This wheel turns the die turret of a tablet press at 110 rpm with 540 N m, and 810 N m for short peaks. It meshes at 160 mm centres with a nitrided steel worm that has two right-hand starts, module 8, a lead angle of 12.45° and a pitch diameter of 74.2 mm, and runs at 1,657 rpm; it is keyed to a 65 mm spindle by an 18 x 11 x 63 mm key and clamped over a length of 80 mm, centred on the worm's axis, between a shoulder and a lock nut. The gear case around it has an inside radius of 136 mm and holds an oil bath for the worm, and 40 presses a year need one each.

A ratio of 1,657 to 110 with two starts needs 30 teeth, and the 160 mm centres leave a pitch diameter of 245.8 mm. The outside is 261.8 mm, 5 mm clear of the case's round wall.

The worm slides through the teeth at about 6.6 m/s, so the wheel is tin bronze, which runs well on nitrided steel and wears before it. The peak torque puts 810 / 0.123 = 6.6 kN on the teeth. They are hollowed to wrap the worm and touch it along a line, which spreads this force. Milling them on five axes avoids a hob made for this one worm.

The teeth are 50 mm wide, but the hub is 80 mm long: the 63 mm key wouldn't fit in less than its own length, and the nut clamps over the full 80.

Bronze is dear, so the sand casting is hollowed on both sides down to a 22 mm web. About 20 mm stays under the teeth. Bore and outside are turned, and the keyway is broached.

The model, in CadQuery:

```python
"""Worm wheel. Its teeth wrap the worm, and bear on it along a line."""

from math import atan2, cos, hypot, pi, radians, sin, sqrt, tan
import cadquery as cq

MODULE, WORM_STARTS, WHEEL_TEETH, LEAD_ANGLE, WORM_CENTRES = 8, 2, 30, 12.45, 160
WHEEL_FACE = 50
WHEEL_HUB = 80
WORM_D, WHEEL_D = WORM_STARTS * MODULE / sin(radians(LEAD_ANGLE)), WHEEL_TEETH * MODULE / cos(radians(LEAD_ANGLE))
WORM_LEAD = WORM_STARTS * pi * MODULE / cos(radians(LEAD_ANGLE))
WHEEL_BACKLASH = 0.4
WORM_TIP = WORM_D / 2 + MODULE
WORM_FLANK = tan(radians(20)) / cos(radians(LEAD_ANGLE))
WHEEL_BORE = 65
KEYS = {12: (4, 2.5, 1.8), 14: (5, 3, 2.3), 15: (5, 3, 2.3), 20: (6, 3.5, 2.8), 38: (10, 5, 3.3), 40: (12, 5, 3.3), 65: (18, 7, 4.4), 80: (22, 9, 5.4)}  # DIN 6885: width, depth in shaft, in hub


def keyway(bore, length):
    width, _, depth = KEYS[bore]
    return cq.Workplane("XY").box(bore / 2 + depth, width, length, centered=(False, True, True))


def wheel_web():
    """The cast hollow on the upper side of the worm wheel's web."""
    return (
        cq.Workplane("XZ")
        .polyline([(54, 50), (56, 11), (92, 11), (94, 50)])
        .close()
        .revolve(360, (0, 0), (0, 1))
        .faces("<Z")
        .edges()
        .fillet(6)
    )


def wheel_gap(z):
    """A tooth gap on -y, at the height z: what the worm's section there, a rack, sweeps as it rolls on the pitch circle."""
    rise, pitch_r, half = WORM_LEAD / 2 / pi, WORM_D / 2, (WORM_LEAD / WORM_STARTS / 2 + WHEEL_BACKLASH) / 2

    def rolled(x, u, at):
        """The rack's point (x, u) as the wheel sees it when it has moved to x = at."""
        turn, y = 2 * (x - at) / WHEEL_D, u - WORM_CENTRES
        return cq.Vector(at * cos(turn) - y * sin(turn), at * sin(turn) + y * cos(turn), z)

    def flank(side, u):
        r = hypot(u, z)
        slope = rise * z / r**2 + side * WORM_FLANK * u / r
        return rolled(rise * atan2(z, u) + side * (half - (r - pitch_r) * WORM_FLANK), u, (u - pitch_r) / slope)

    low, tip, floor = pitch_r - MODULE, *(sqrt(r**2 - z**2) for r in (WORM_TIP, WORM_TIP + MODULE / 4))
    left, right = ([flank(side, low + (tip - low) * k / 5) for k in range(6)] for side in (-1, 1))
    root = cq.Edge.makeThreePointArc(left[-1], rolled(rise * atan2(z, floor), floor, 0), right[-1])
    return cq.Wire.assembleEdges(
        [
            cq.Edge.makeSpline(left, parameters=range(6)),
            root,
            cq.Edge.makeSpline(right[::-1], parameters=range(6)),
            cq.Edge.makeLine(right[0], left[0]),
        ]
    )


gap = cq.Solid.makeLoft([wheel_gap((WHEEL_FACE + 1) * k / 6) for k in range(-3, 4)])
gaps = cq.Workplane("XY").polarArray(0, 0, 360, WHEEL_TEETH).eachpoint(lambda loc: gap.moved(loc))

hub = cq.Workplane("XY").circle(120 / 2).extrude(WHEEL_HUB / 2, both=True)
web = wheel_web()

# The bore, with a lead-in at both ends
bore = (
    cq.Workplane("XZ")
    .polyline(
        [
            (0, -WHEEL_HUB / 2),
            (WHEEL_BORE / 2 + 1, -WHEEL_HUB / 2),
            (WHEEL_BORE / 2, -WHEEL_HUB / 2 + 1),
            (WHEEL_BORE / 2, WHEEL_HUB / 2 - 1),
            (WHEEL_BORE / 2 + 1, WHEEL_HUB / 2),
            (0, WHEEL_HUB / 2),
        ]
    )
    .close()
    .revolve(360, (0, 0), (0, 1))
)

wheel = (
    cq.Workplane("XY")
    .circle(WHEEL_D / 2 + MODULE)
    .extrude(WHEEL_FACE / 2, both=True)
    .cut(gaps)
    .union(hub)
    .cut(web)
    .cut(web.mirror("XY"))
    .cut(bore)
    .cut(keyway(WHEEL_BORE, WHEEL_HUB))
)

result = wheel
```
